- Carries all switchgear in a control cabinet and is the common earth.
- Datum: cabinet centre, x across, z up, in mm.
- Goes in through a 530 x 530 opening. Cable-gland nuts reach down to z 244 at the top.
- Four M8 supports: x ±244, z −190 and 215.
- Rails, M4: x ±210 at z 176; x −210 and 58 at z 36.
- Five inverters, centres x −116 to 196 every 78, z −125; two M4 screws each, at (−26, −66) and (+26, +66) from centre.
- Circuit board on M3 standoffs: x 105 and 195, z 6 and 66. Two of them earth its cable screens.
- M6 earth points: (−242, −50), (100, 226), (−225, −95), (−242, 115), (238, 40).
- 10 kg of equipment, all fitted from the front, on a moving wagon.
- Damp air; 60 a year.

The opening limits the width. At 522 mm the plate passes with 4 mm on each side. It runs from z −261 to 238, so the top edge stays 6 mm below the gland nuts.

It has to conduct wherever something is bolted on. I use galvanised sheet and leave it unpainted: bare zinc gives earth contact under every stud and standoff, and it resists the damp. Painted steel would need masking at each point.

3 mm is stiff enough to hold 10 kg on four corners without flanges, so the plate is a flat laser blank with 6 mm corners. It also gives pressed-in studs and standoffs something to grip.

The back can't be reached once the plate is in. The fourteen rail and inverter screws therefore get M4 rivet nuts in 6 mm holes: a thread cut in 3 mm sheet would have only four turns, and the wagon shakes. The supports get 9 mm holes, the M6 earth studs 6 mm and the standoffs 4.2 mm.

The model, in FreeCAD:

```python
"""Mounting plate."""

import FreeCAD as App
import Part
from FreeCAD import Vector

sides = (1, -1)
rivet_nut_sizes = {4: (6, 10, 5), 5: (7, 11, 5), 6: (9, 13, 6), 8: (11, 15, 6)}  # as set, by thread: hole, length, depth at which the thread starts
m4_hole = rivet_nut_sizes[4][0]
mounts = [(x, z) for x in (-244, 244) for z in (-190, 215)]
din_zs = (176, 36)
inverter_xs, inverter_z, inverter_screw_dz = [-116 + 78 * k for k in range(5)], -125, 66
pcb_at = (150, 36)
pcb_holes = [(x, z) for x in (-45, 45) for z in (-30, 30)]
earth_studs = [(-242, -50), (100, 226), (-225, -95), (-242, 115), (238, 40)]
Y = Vector(0, 1, 0)


def holes(a, b, d, centres):
    """Cylinders along y that cut from a to b, with some overshoot."""
    return [Part.makeCylinder(d / 2, b - a + 2, Vector(x, a - 1, z), Y) for x, z in centres]


din_rails = [(-222, 222), (-222, 70)]
din_screws = [(x, z) for (a, b), z in zip(din_rails, din_zs) for x in (a + 12, b - 12)]
inverter_screws = [(x + s * 26, inverter_z + s * inverter_screw_dz) for x in inverter_xs for s in sides]

plate = Part.makeBox(522, 3, 499, Vector(-261, 0, -261))
plate = plate.makeFillet(6, [e for e in plate.Edges if abs(e.Length - 3) < 1e-4])

cutters = holes(0, 3, 9, mounts)
cutters += holes(0, 3, m4_hole, din_screws + inverter_screws)
cutters += holes(0, 3, 6, earth_studs)
cutters += holes(0, 3, 4.2, [(pcb_at[0] + x, pcb_at[1] + z) for x, z in pcb_holes])

result = plate.cut(cutters)
Part.show(result)
```
